A steel tube carries the load in our robot's arm. Design the smooth cover that makes it look like a forearm.

Datum: the elbow's centre. The cover's axis runs forward and falls 8°. At 266 mm along it meets the hand, whose root is 53 mm across; a 10 mm long tapered plug on the hand, 49.7 mm at its thick end and narrowing by 9° per side toward the elbow, is bonded inside. At the elbow a flat plate closes the cover and carries the 75 mm upper arm. That plate's plane passes through the datum, and its normal leans 33° back from upright.

The tube, 25 mm thick, comes down from straight above the datum, bends forward on a centreline radius of 55 mm and runs on level, 28 mm below the datum, through the wrist into the hand. It must not touch.

The cover is knocked by chairs and wiped daily. 400 a year, in blue.

The cover has to slide over a bent tube and show no seam, so it is one closed shape, open at both ends. I mould it in ABS with a 2.5 mm wall.

It is a plain cone: 84 mm across at the elbow's centre and 55 mm at the wrist. The slope, 14.5 mm in 266, is about 3° per side. That looks right for an arm, and it is also the draft that lets the long core pull out.

The elbow end is cut along the plate's plane, which crosses the axis at 41°. That gives a flat rim for bonding the plate, and a natural place for the tool to part.

Inside, the wrist end is 50 mm across, so the hand's plug has 0.15 mm of glue gap at its thick end. From there the plug narrows and the bore widens, and at the plug's tip the gap is about 2.3 mm, so the adhesive must be one that fills such a gap. The tube is closest at the top of the wrist's rim, which it passes with about 3.2 mm, inside the plug. At the outside of its bend the 84 mm end still leaves about 3.5 mm.

The part in FreeCAD (millimetres):

```python
"""Forearm."""

import FreeCAD as App
import Part
from FreeCAD import Vector

MITRE = 33
FOREARM_DROP = 8
FOREARM_L, ELBOW_R, WRIST_R, FOREARM_WALL = 266, 42, 27.5, 2.5
FAR = 2000
LEFT = Vector(1, 0, 0)


def behind(plane):
    """All that lies behind a plane."""
    box = Part.makeBox(FAR, FAR, FAR, Vector(-FAR / 2, -FAR / 2, -FAR))
    return box.transformed(plane.toMatrix())


FOREARM_MITRE = App.Placement(Vector(0, 0, 0), App.Rotation(LEFT, -(90 + FOREARM_DROP + MITRE)))
FOREARM_TAPER = (ELBOW_R - WRIST_R) / FOREARM_L


def forearm_cone(inset=0):
    """It runs along z from behind the elbow to the wrist."""
    return Part.makeCone(ELBOW_R + 80 * FOREARM_TAPER - inset, WRIST_R - inset, FOREARM_L + 80, Vector(0, 0, -80))


forearm = forearm_cone().common(behind(FOREARM_MITRE))
forearm = forearm.cut(forearm_cone(FOREARM_WALL))

result = forearm
Part.show(result)
```
